If a robot's control fails, its turning waist must end on a solid stop, whichever way it turns. Take the waist axis and the pedestal's top face as datum, with x outward through the stop. The pedestal offers four M10 threads at x = 186, y = ±38 and x = 201, y = ±22 mm. A 20 mm thick deck leaves a slot 100.4 mm wide, open outward from x = 167. The turntable's rim turns at radius 188, and its lug, 42 mm wide, sweeps from 23 to 63 mm up. Each side carries a bought buffer, 50 × 40 × 25 mm, centred at radius 226 and 43 mm up, held by two M5 screws at opposite corners of a 20 mm square. The lug must lie flat on a buffer when its middle is 14° from the stop's. The blow peaks at an estimated 35 kN. Sixty are needed a year.

Two flanks, each parallel to the lug when it strikes, make a wedge that widens outward. It grows from about 7 mm thick at x = 204, which clears the rim by 16 mm, to 33 mm at x = 256.

The force acts 23 mm above the foot, a moment of 35 kN × 23 mm = 805 N m. The wedge's root has a second moment of about 48,000 mm⁴, so the nominal stress is 805,000 × 16.4 / 48,000 = 275 MPa. Mild steel would yield; I use 42CrMo4, milled from one block so that no weld sits at the root. A 3 mm fillet eases that corner.

The foot is 100 mm wide and 20 mm thick, level with the deck and 3 mm below the lug. The M10 heads are sunk 10.5 mm into it. Each flank has two M5 threads, 11 mm deep, for its buffer.

The model, in CadQuery:

```python
"""Waist stop. x runs outward from the waist's axis."""

import math
import cadquery as cq

WAIST_RANGE = (-165, 165)
PITCH = {3: 0.5, 4: 0.7, 5: 0.8, 6: 1, 8: 1.25, 10: 1.5, 12: 1.75, 14: 1.5}  # coarse, but for M14
TAP_DRILL = {3: 2.5, 4: 3.3, 5: 4.2, 6: 5, 8: 6.8, 10: 8.5, 12: 10.2, 14: 12.5}
CLEARANCE = {3: 3.4, 4: 4.5, 5: 5.5, 6: 6.6, 8: 9, 10: 11}
COUNTERBORE = {3: 6, 4: 7.5, 5: 9.5, 6: 11, 8: 14, 10: 17}
JIG_POINT = 118


def grid(xs, ys):
    return tuple((x, y) for x in xs for y in ys)


def tapped(size, depth, point):
    """Cutter for a tapped hole, drawn at the thread's diameter, whose mouth is at the origin."""
    r, tip = size / 2, TAP_DRILL[size] / 2
    drilled = depth + 2.5 * PITCH[size]  # how deep the drill's full diameter goes
    end = drilled + tip / math.tan(math.radians(point / 2))
    return (
        cq.Workplane("XZ")
        .polyline([(0, 0), (r, 0), (r, -depth), (tip, -depth), (tip, -drilled), (0, -end)])
        .close()
        .revolve(360, (0, 0), (0, 1))
        .val()
    )


OVERRUN = 1  # degrees
BLOCK_BUFFER = (50, 40, 25)
BLOCK_BUFFER_BOLTS = ((-10, -10), (10, 10))
DECK_THICK = 20
STOP_FOOT = (172, 256, 100)
STOP_NOSE = 204
STOP_HEIGHT = 63
STOP_ROOT = 3
STOP_BOLTS = (*grid((186,), (-38, 38)), *grid((201,), (-22, 22)))
STOP_TURN, STOP_BUFFER_R, LUG_HALF = 180 - WAIST_RANGE[1] - OVERRUN, 226, 21  # the turntable's lug meets a buffer so far off the stop's middle


def stop_flank(x):
    """Half the wedge's thickness at x."""
    turn = math.radians(STOP_TURN)
    return x * math.tan(turn) - (LUG_HALF + BLOCK_BUFFER[2]) / math.cos(turn)


def stop_wedge():
    outer = STOP_FOOT[1]
    return (
        cq.Workplane("XY", origin=(0, 0, DECK_THICK))
        .polyline([(x, side * stop_flank(x)) for x, side in ((STOP_NOSE, -1), (outer, -1), (outer, 1), (STOP_NOSE, 1))])
        .close()
        .extrude(STOP_HEIGHT - DECK_THICK)
        .edges("|Z and <X")
        .fillet(2)
    )


def buffer_face(side):
    """Workplane on one flank, centred on its buffer, with z out of the metal."""
    turn = math.radians(side * STOP_TURN)
    c, s = math.cos(turn), math.sin(turn)
    x, y = STOP_BUFFER_R, -side * (LUG_HALF + BLOCK_BUFFER[2])
    return cq.Workplane(
        cq.Plane(
            origin=(x * c - y * s, x * s + y * c, STOP_HEIGHT - BLOCK_BUFFER[1] / 2),
            xDir=(c, s, 0),
            normal=(-side * s, side * c, 0),
        )
    )


inner, outer, width = STOP_FOOT
part = (
    cq.Workplane("XY", origin=(inner, 0, 0))
    .box(outer - inner, width, DECK_THICK, centered=(False, True, False))
    .union(stop_wedge())
)

# root of the wedge
part = part.edges(
    cq.selectors.BoxSelector(
        (inner + 0.1, -width / 2 + 0.1, DECK_THICK - 0.01),
        (outer - 0.1, width / 2 - 0.1, DECK_THICK + 0.01),
    )
).fillet(STOP_ROOT)

part = (
    part.copyWorkplane(cq.Workplane("XY", origin=(0, 0, DECK_THICK)))
    .pushPoints(STOP_BOLTS)
    .cboreHole(CLEARANCE[10], COUNTERBORE[10], 10.5)
)

buffer_tap = tapped(5, 11, JIG_POINT)
for side in (-1, 1):
    part = (
        part.copyWorkplane(buffer_face(side))
        .pushPoints(BLOCK_BUFFER_BOLTS)
        .cutEach(lambda loc: buffer_tap.moved(loc), True)
    )

result = part
```
